This is the table on which culture flasks are shaken inside a CO2 incubator.

- It carries five flasks of 105 mm and six of 85 mm diameter in clamps that users rearrange: 15 kg in all.
- Each clamp is held by one central 10-24 screw that reaches 7.2 mm below the table's upper face.
- Support: four uprights at the corners of a 126 x 168 mm rectangle, the longer side front to back, centred under the table. Each has a flat top 76 mm across with an M6 thread in its middle.
- Motion: a circle of 12.7 mm radius at up to 400 rpm, so each kilogram pulls 22.3 N on the drive.
- Room, with the motion included: 674 mm between rack posts at the sides, 444 mm from front to back.
- Humid air at 37 °C, spills, 70% ethanol, and 120 °C dry heat for 4 hours.
- 600 a year.

Eleven flasks need area, but every kilogram of table adds 22.3 N to the shaking force. A flat aluminium plate of 612 x 356 x 7.94 mm weighs 4.6 kg and pulls 103 N; steel would pull nearly three times that. At full swing it clears the rack posts by 18 mm.

The thickness does two jobs. A clamp screw finds over six turns of thread and doesn't come out underneath. And 15 kg spread evenly, with the plate's own weight, sags the 243 mm overhang beside the uprights by only wL⁴/8EI = 0.13 mm at rest, if the uprights hold it level.

The 91 tapped holes form a 42 mm grid, 13 by 7. Three pitches put two large flasks 126 mm apart, with 21 mm between them. A step of two holes by one gives the small ones 94 mm.

The four screws to the uprights fall midway between grid holes and are countersunk, so clamps and cloth pass over them. The plate is laser cut, drilled, tapped and then anodised against wet air.

The model, in build123d:

```python
"""Platform."""

from build123d import *

PLATFORM_W = 612
PLATFORM_D = 356
PLATFORM_T = 7.94
GRID, GRID_COUNT = 42, (13, 7)  # tapped holes for the clamps
UNC10 = 4.83
PLATFORM_SINK = 13.44
UPRIGHTS = [(x, y) for x in (-63, 63) for y in (-84, 84)]
CUT = Mode.SUBTRACT

with BuildPart() as platform:
    with BuildSketch():
        RectangleRounded(PLATFORM_W, PLATFORM_D, 6)
        with GridLocations(GRID, GRID, *GRID_COUNT):
            Circle(UNC10 / 2, mode=CUT)
    extrude(amount=-PLATFORM_T)
    with Locations(*UPRIGHTS):
        CounterSinkHole(3.3, PLATFORM_SINK / 2, counter_sink_angle=90)

result = platform.part
```
